Design the ring that holds the high-voltage electrode unit on a paint atomizer's body and lets a fitter take it off for service. Measure from its rear end, along the spindle.

- Body: a 119.8 mm neck, with a flange 129.6 mm across from 3.3 to 6.6 mm. The neck is free at its rear until the body is mounted.
- Electrode unit: a male M132 x 1.5 thread from 6.6 to 13.1 mm, to be drawn back against the flange. Its outside, 144 mm across, starts at 15.6 mm.
- Behind: an elbow 138 mm across ends 0.4 mm before zero.

A 150 N push on an electrode tilts the joint with 32 N m. The surface gets paint mist and is wiped with solvent; 80 kV is near, so loose metal is unwelcome. We build 300 a year.

Near 80 kV an unearthed metal ring would gather charge, so this one is acetal, turned from tube or plate.

A 3.3 mm lip with a 120.4 mm bore hooks behind the flange. The collar goes over the neck from the rear before the body is mounted, and after that it cannot be lost. The M132 thread starts beyond the flange and runs to the front end. The 32 N m tilt, over the flange's 130 mm, is only about 250 N of pull.

The collar is 15.2 mm long, which leaves 0.4 mm to the electrode unit, so the flange stops the thread and not the outer edges. Outside, it rises from 139 to 144 mm over the first 6.5 mm, to run from the elbow to the electrode unit with no step over 0.5 mm.

Six blind holes, 5 mm wide and 3 mm deep, take a pin spanner; they stay clear of the thread and leave no open path inside.

CAD program (CadQuery, mm):

```python
"""Collar."""

from math import dist, radians, tan
import cadquery as cq

JOINT_STATION = 30
ELBOW_STATION = 33
RING_STATION = 49
SEAM = 0.4  # stays open between two outer pieces that a thread draws together
EDGE, LEAD = 0.3, 0.6
POINT = 0.5 / tan(radians(59))  # length of a drill's point, in diameters
NECK_D = 120
FLANGE_T = 3.3
COLLAR_D, COLLAR_BACK_D, COLLAR_BAND, COLLAR_THREAD = 144, 139, 6.5, 132
COLLAR_HOLES, COLLAR_HOLE_ANGLE, COLLAR_HOLE_D, COLLAR_HOLE_DEPTH, COLLAR_HOLE_Z = 6, 10, 5, 3, 10.5
RING_SPIGOT = 9


def contour(corners):
    """The corners with their chamfers worked out, as (r, z)."""
    points = []
    for before, (r, z, chamfer), after in zip(corners[-1:] + corners, corners, corners[1:] + corners):
        if not chamfer:
            points.append((r, z))
            continue
        for other in (before, after):
            share = chamfer / dist((r, z), other[:2])
            points.append((r + (other[0] - r) * share, z + (other[1] - z) * share))
    return points


FLANGE_Z = RING_STATION - RING_SPIGOT - JOINT_STATION
COLLAR_STATION = ELBOW_STATION + SEAM
COLLAR_L, COLLAR_LIP = RING_STATION - SEAM - COLLAR_STATION, JOINT_STATION + FLANGE_Z - FLANGE_T - COLLAR_STATION
COLLAR_SECTION = [
    (NECK_D / 2 + 0.2, 0, EDGE),
    (COLLAR_BACK_D / 2, 0, EDGE),
    (COLLAR_D / 2, COLLAR_BAND, 0),
    (COLLAR_D / 2, COLLAR_L, EDGE),
    (COLLAR_THREAD / 2, COLLAR_L, EDGE),
    (COLLAR_THREAD / 2, COLLAR_LIP + FLANGE_T, 0),
    (COLLAR_THREAD / 2 + 0.3, COLLAR_LIP + FLANGE_T, 0),
    (COLLAR_THREAD / 2 + 0.3, COLLAR_LIP, 0),
    (NECK_D / 2 + 0.2, COLLAR_LIP, LEAD),
]

collar = cq.Workplane("XZ").polyline(contour(COLLAR_SECTION)).close().revolve(360, (0, 0, 0), (0, 1, 0))

drill = (
    cq.Workplane("XZ", origin=(0, 0, COLLAR_HOLE_Z))
    .polyline([
        (COLLAR_D / 2, 0),
        (COLLAR_D / 2, COLLAR_HOLE_D / 2),
        (COLLAR_D / 2 - COLLAR_HOLE_DEPTH, COLLAR_HOLE_D / 2),
        (COLLAR_D / 2 - COLLAR_HOLE_DEPTH - COLLAR_HOLE_D * POINT, 0),
    ])
    .close()
    .revolve(360, (0, 0, 0), (1, 0, 0))
)
for k in range(COLLAR_HOLES):
    collar = collar.cut(drill.rotate((0, 0, 0), (0, 0, 1), COLLAR_HOLE_ANGLE + 360 / COLLAR_HOLES * k))

result = collar
```
